Two sealed lead batteries of 2.6 kg each lie in a steel tray that gets tilted, turned and driven about on site. They need something under them.

Each battery covers 94 x 151 mm. They lie end to end with an 8 mm gap, and a clamp presses them down from above. Take the middle of the gap as datum, X across and Y along the pair.

Two posts for the clamp, 7.1 mm thick, stand in the gap at X ±16. Two screw heads, 7.6 mm across and 2.7 mm high with their washers, stick up from the floor under the batteries at X 29, Y 11.5 and X 29, Y 111.5. They must not touch the cases. Moisture is likely. 100 a year.

The screw heads set the thickness. They stand 2.7 mm high, so a 4 mm mat keeps the batteries 1.3 mm above them before it is squeezed.

EPDM suits a damp box, grips both the painted floor and the plastic cases, and gives a little under the clamp, so the batteries don't rattle. A hundred flat pieces a year don't justify a mould or a die; I have them contour-cut from sheet.

One piece of 94 x 310 mm serves both batteries and the gap, so nothing can be laid in the wrong place. The posts pass through two 7.1 mm holes with no play, and that locates the mat without glue.

The holes over the screw heads are 14 mm, about 3 mm clear all round, so the mat still lies flat if a screw sits a little off. Both are on one side of the centre line, so the mat fits only one way round.

The model, in CadQuery:

```python
"""Battery mat."""

import cadquery as cq

TRAY_SCREWS = [(x, s * y) for x, y in ((218, 50), (434, 122)) for s in (1, -1)]
BATTERY_SIZE, BATTERY_GAP, BATTERIES, MAT_T, MAT_HOLE = (94, 151, 65), 8, (247, -61.5), 4, 14
CLAMP_POST_D = 7.1
HOLES = {  # fixing holes of each unit about its own middle
    "clamp": [(16, 0), (-16, 0)],
}

heads = [(BATTERIES[0] - x, y - BATTERIES[1]) for x, y in TRAY_SCREWS[:2]]
mat = (
    cq.Workplane("XY")
    .box(BATTERY_SIZE[0], 2 * BATTERY_SIZE[1] + BATTERY_GAP, MAT_T, centered=(True, True, False))
    .faces(">Z").workplane(origin=(0, 0, 0))
    .pushPoints(heads)
    .hole(MAT_HOLE)
    .faces(">Z").workplane(origin=(0, 0, 0))
    .pushPoints(HOLES["clamp"])  # the standoffs locate the mat
    .hole(CLAMP_POST_D)
)

result = mat
```
